Between a crawler's drive motor and its bearing bracket we need an adapter that joins the two on one axis.

- **Motor:** 36 mm round, with four M3 threads on a 30 mm circle and a pilot 22 mm across and 2 mm high. Its shaft is keyed into a hollow shaft in the bracket and finds its own centre there.
- **Bracket:** four M3 threads on a 43 mm circle, at the same angles. Its 32 mm bore holds a 6002 bearing flush with the face, and you must keep that bearing in. The 15 mm hollow shaft stands 1 mm out of the face.
- **Room:** a second drive lies 68 mm beside this one, and the floor is 27 mm below the axis.

The motor's reaction is 8 N·m at peak, both ways. It sits in dry gas; 300 a year.

A flat plate does it, laser-cut from 6061-T6, then drilled and countersunk. It is 40 mm square, so its corners reach round the outer screws while its sides stay clear of the other drive.

It is 4 mm thick: the pilot takes 2, the hollow shaft 1, and 1 mm stays free between them. The hole is 22.2 mm, loose on the pilot on purpose: the motor's countersunk screws place it on the plate. They are tightened first, because the bracket then covers them. The outer screws' holes are 3.4 mm, which leaves the plate 0.2 mm of play each way on the bracket. The shaft centres the motor and its plate, and only then are the outer screws tightened, so the bearings aren't forced.

The motor's screws sit right over the bearing's outer ring. They are therefore countersunk, with their heads 0.2 mm below the face, and the flat plate keeps the bearing in. The outer screws go in from the motor's side, where their heads clear its body by 0.75 mm. At peak they share 8 / (4 × 0.0215) = 93 N each.

The part in FreeCAD (millimetres):

```python
"""Motor flange."""

import FreeCAD as App
import Part
from FreeCAD import Vector
from math import cos, radians, sin

CLEARANCE = {2: 2.4, 2.5: 2.9, 3: 3.4, 4: 4.5, 5: 5.5, 6: 6.6}  # ISO 273
PLAY = 0.1
MOTOR_PILOT = 22
MOTOR_PCD = 30
FLANGE_W, FLANGE_T, FLANGE_PCD, FLANGE_SUNK = 40, 4, 43, 0.2


def circle_of(pcd, count, start=0):
    return [(pcd / 2 * cos(a), pcd / 2 * sin(a)) for a in (radians(start + 360 * k / count) for k in range(count))]


def drilled(points, d, depth):
    return [Part.makeCylinder(d / 2, depth, Vector(*p)) for p in points]


def countersunk(points, d, depth, below=0):
    """For ISO 10642 screws, whose heads lie that far below the face."""
    head = 2.24 * d + 2 * below
    cone_depth = (head - CLEARANCE[d]) / 2
    tools = []
    for x, y, z in points:
        cone = Part.makeCone(CLEARANCE[d] / 2, head / 2, cone_depth, Vector(x, y, z - cone_depth))
        shank = Part.makeCylinder(CLEARANCE[d] / 2, depth - cone_depth, Vector(x, y, z - depth))
        tools.append(cone.fuse(shank))
    return tools


def make_motor_flange():
    """Its origin is the motor's face. The motor centres itself by its shaft before the flange is tightened."""
    flange = Part.makeBox(FLANGE_W, FLANGE_W, FLANGE_T, Vector(-FLANGE_W / 2, -FLANGE_W / 2, 0))
    corners = [e for e in flange.Edges if abs(e.Vertexes[0].Z - e.Vertexes[1].Z) > FLANGE_T / 2]
    flange = flange.makeFillet(4, corners)
    holes = drilled([(0, 0, 0)], MOTOR_PILOT + 2 * PLAY, FLANGE_T)
    holes += countersunk([(x, y, FLANGE_T) for x, y in circle_of(MOTOR_PCD, 4, 45)], 3, FLANGE_T, FLANGE_SUNK)
    holes += drilled([(x, y, 0) for x, y in circle_of(FLANGE_PCD, 4, 45)], CLEARANCE[3], FLANGE_T)
    return flange.cut(holes).removeSplitter()


result = make_motor_flange()
Part.show(result)
```
